- Wipes dust and cleaner off a guide rail at the end of a carriage, and keeps grease in; old grease must be able to escape outward.
- Rail: 28 x 26 mm, corners R2.5. Grooves for 6.35 mm balls at (±15, 16) from rail centre and foot, each with a trench whose floor is 2.1 mm wide and at x 9.6, and whose sides flare by 7° each.
- Lies on an end cap 58 mm wide, from y 6 to y 38.8, top corners chamfered 1.5 mm.
- Bonded to a steel core 0.6 mm thick that lies against the cap, 0.7 mm inside its outline and 1 mm clear of the rail.
- M3 button heads, 5.7 mm across, at (±24.5, 32.5) must clamp the core.
- A 9 mm grease bush passes through at (0, 32.5); the core's hole for it is 9.2 mm.
- Travel at up to 2 m/s with little drag, 0 to 70 °C.
- Yearly need: 40,000.

Grease and 70 °C suit nitrile rubber, injected and cured on the steel core.

The plate is 2 mm thick and matches the cap's outline. From it a lip rises 1.7 mm and follows the whole rail, trenches included. Outside the trenches it narrows outward, from about 1.4 mm at the root to a 0.6 mm flat at the tip, so it bends easily and the mould has no feather edge to fill. In each trench it is a solid tongue, which widens outward to 2.7 mm at the trench's 2.1 mm floor, so there it is squeezed rather than bent. The tip is 0.3 mm smaller than the rail all round. That gives contact everywhere without much drag. Because the lip leans outward, grease pressure from inside can lift it and let old grease out.

The rubber has a 7 mm hole round each screw, so the heads press on steel and the rubber cannot loosen the joint. At the grease bush the hole is 8.7 mm, so the rubber hugs the 9 mm brass. The outer rim is rounded 0.8 mm.

The part in CadQuery (millimetres):

```python
"""End seal."""

import math
import cadquery as cq

RAIL_W, RAIL_H, RAIL_CORNER = 28, 26, 2.5
TRENCH_X, TRENCH_FLOOR, TRENCH_FLARE = 9.6, 2.1, 7  # trench at the groove's bottom: floor's x, floor's width, flare of each side in degrees
BALL_D = 6.35  # for preload the balls are chosen a few microns larger
ROW_X, ROW_Y = 15, 16  # loaded row
SCREW_HOLE = 3.4
SEAL_SCREW = (24.5, 32.5)
CAP_W = 58
CAP_Y = 6
CAP_TOP = 38.8
CAP_CHAMFER = 1.5
CAP_GAP = 0.5
PORT_Y = 32.5
BUSH_D = 9
BUSH_HUG = 0.15
SEAL_T, SEAL_EDGE, SEAL_RECESS_D = 2, 0.8, 7
LIP_H, LIP_ROOT, LIP_LAND, LIP_PRESS = 1.7, 1.5, 0.6, 0.3  # drawn free; the rail bends the lips back by LIP_PRESS
CORE_T, CORE_INSET, CORE_GAP, CORE_PORT_D = 0.6, 0.7, 1, BUSH_D + 0.2  # the bush locates the core


def both_sides(x, y):
    return [(x, y), (-x, y)]


def rail_section(gap, trench=False):
    """The rail's outline, grown by gap all round."""
    section = (
        cq.Sketch()
        .rect(RAIL_W + 2 * gap, 2 * (RAIL_H + gap))
        .vertices()
        .fillet(RAIL_CORNER + gap)
        .reset()
        .push(both_sides(ROW_X, ROW_Y))
        .circle(BALL_D / 2 - gap, mode="s")
        .reset()
    )
    if trench:
        floor = TRENCH_FLOOR / 2 - gap
        mouth = floor + (ROW_X - TRENCH_X) * math.tan(math.radians(TRENCH_FLARE))
        x0, x1 = TRENCH_X + gap, ROW_X + gap
        points = [(x0, -floor), (x1, -mouth), (x1, mouth), (x0, floor), (x0, -floor)]
        for side in (1, -1):
            section = section.polygon([(side * x, ROW_Y + side * y) for x, y in points], mode="s")
    return section.clean()


def cap_plate(thickness, inset=0):
    return (
        cq.Workplane("XY")
        .moveTo(0, (CAP_Y + CAP_TOP) / 2)
        .rect(CAP_W - 2 * inset, CAP_TOP - CAP_Y - 2 * inset)
        .extrude(thickness)
        .edges("|Z and >Y")
        .chamfer(CAP_CHAMFER)
    )


def loft_sections(bottom, top, z0, z1):
    return (
        cq.Workplane("XY")
        .placeSketch(
            bottom.moved(cq.Location(cq.Vector(0, 0, z0))),
            top.moved(cq.Location(cq.Vector(0, 0, z1))),
        )
        .loft(ruled=True)
    )


def make_end_seal_core():
    rail = cq.Workplane("XY").placeSketch(rail_section(CORE_GAP)).extrude(CORE_T)
    return (
        cap_plate(CORE_T, CORE_INSET)
        .cut(rail)
        .edges("|Z")
        .filter(lambda e: e.Center().y < ROW_Y + BALL_D or e.Center().y > PORT_Y)
        .fillet(CORE_T)
        .pushPoints(both_sides(*SEAL_SCREW))
        .circle(SCREW_HOLE / 2)
        .cutThruAll()
        .moveTo(0, PORT_Y)
        .circle(CORE_PORT_D / 2)
        .cutThruAll()
    )


def lip_opening():
    """The end seal's opening, which narrows outward until the lip presses on the rail."""
    return loft_sections(rail_section(CAP_GAP, True), rail_section(-LIP_PRESS, True), 0, SEAL_T + LIP_H)


core, opening = make_end_seal_core(), lip_opening()
lip = loft_sections(rail_section(LIP_ROOT), rail_section(LIP_LAND - LIP_PRESS), SEAL_T, SEAL_T + LIP_H)
below_cap = cq.Workplane("XY").box(2 * CAP_W, 2 * CAP_W, 20).translate((0, CAP_Y - CAP_W, 0))

seal = (
    cap_plate(SEAL_T)
    .faces(">Z")
    .edges()
    .fillet(SEAL_EDGE)
    .union(lip)
    .cut(below_cap)
    .cut(opening)
    .cut(core)
    .pushPoints(both_sides(*SEAL_SCREW))
    .circle(SEAL_RECESS_D / 2)
    .cutThruAll()
)
# the rubber hugs the port bush
seal = (
    seal.moveTo(0, PORT_Y)
    .circle(BUSH_D / 2 - BUSH_HUG)
    .cutThruAll()
    .moveTo(0, PORT_Y)
    .circle(CORE_PORT_D / 2)
    .cutBlind(CORE_T)
)

result = seal
```
